- The round outer shell of a hanging dial scale, visible from the side. It carries two clear covers and their trim rings, not the goods.
- Angles from the top, depths from the middle of the case.
- Covers seat on both edges, 27 mm from the middle; their spigots are 106.2 mm in radius. Rings slip over at 107.7 mm radius.
- Ring screws, ST2.2: at 14° either side of the top and at the bottom, 23 mm each side of the middle.
- Inner frame: M3 screws at 152° and 208°, mid-depth.
- Through the top: a 10 mm hexagon nut in the centre and two 10 mm spacers 26.5 mm either side. A saddle 84 × 35 mm covers this area.
- Through the bottom: a moving buffer 23 wide × 12 deep, and lips 17 wide × 13 deep.
- Damp, dusty shops; 30,000 a year.

With no goods to carry, the shell can be thin: 1 mm DC01, 107.5 mm in outside radius and 54 mm wide. That leaves the cover spigots 0.3 mm of radial room.

It starts as a flat strip. All holes are pierced while it is flat, then it is rolled and butt welded. The seam lies 7° to one side of the top, between the nut's hole and a spacer's, so it cuts no hole and the saddle hides most of it. Green paint protects it.

The top holes are 13.5 mm for the hexagon nut, which is 11.5 across its corners, and 11.5 mm for the spacers. The bottom slot is 27 × 17 mm, so the buffer and lips pass with 2 mm or more on every side and can't rub, which would spoil the reading. The six 1.7 mm pilots let the ring screws cut their own threads.

CAD program (CadQuery, mm):

```python
"""Drum."""

from math import asin, degrees
import cadquery as cq

M3_CLEAR = 3.2
DRUM_R, DRUM_T = 107.5, 1
DRUM_W = 54
DRUM_IN = DRUM_R - DRUM_T
DRUM_HOLE, DRUM_SLOT = 13.5, (27, 17)  # for the stop nut, and for hook bracket and buffer
RING_SCREW_ANGLES = (-14, 14, 180)
RING_SCREW_Y = 23
RING_PILOT = 1.7
TAB_ANGLE = 28
TAB_ANGLES = (180 - TAB_ANGLE, 180 + TAB_ANGLE)
LOOP_X = 26.5
SPACER_D = 10


def radial(angle, r, depth=0):
    """A place on the case's rim, so many degrees from the top: z points outward."""
    return cq.Location((0, 0, 0), (0, 0, 1), angle) * cq.Location((0, r, depth), (1, 0, 0), -90)


def drum_holes():
    """Angle from the top, depth, diameter."""
    leg = degrees(asin(LOOP_X / DRUM_R))
    return [(0, 0, DRUM_HOLE), *[(angle, 0, SPACER_D + 1.5) for angle in (-leg, leg)], *[(angle, 0, M3_CLEAR) for angle in TAB_ANGLES],
            *[(angle, z, RING_PILOT) for angle in RING_SCREW_ANGLES for z in (-RING_SCREW_Y, RING_SCREW_Y)]]


drum = cq.Workplane("XY").circle(DRUM_R).circle(DRUM_IN).extrude(DRUM_W / 2, both=True)
for angle, z, d in drum_holes():
    drum = drum.cut(cq.Workplane(cq.Plane(radial(angle, DRUM_IN, z))).circle(d / 2).extrude(2 * DRUM_T, both=True))
drum = drum.cut(cq.Workplane("XY", origin=(0, -DRUM_IN, 0)).box(DRUM_SLOT[0], 4 * DRUM_T, DRUM_SLOT[1]))

result = drum
```
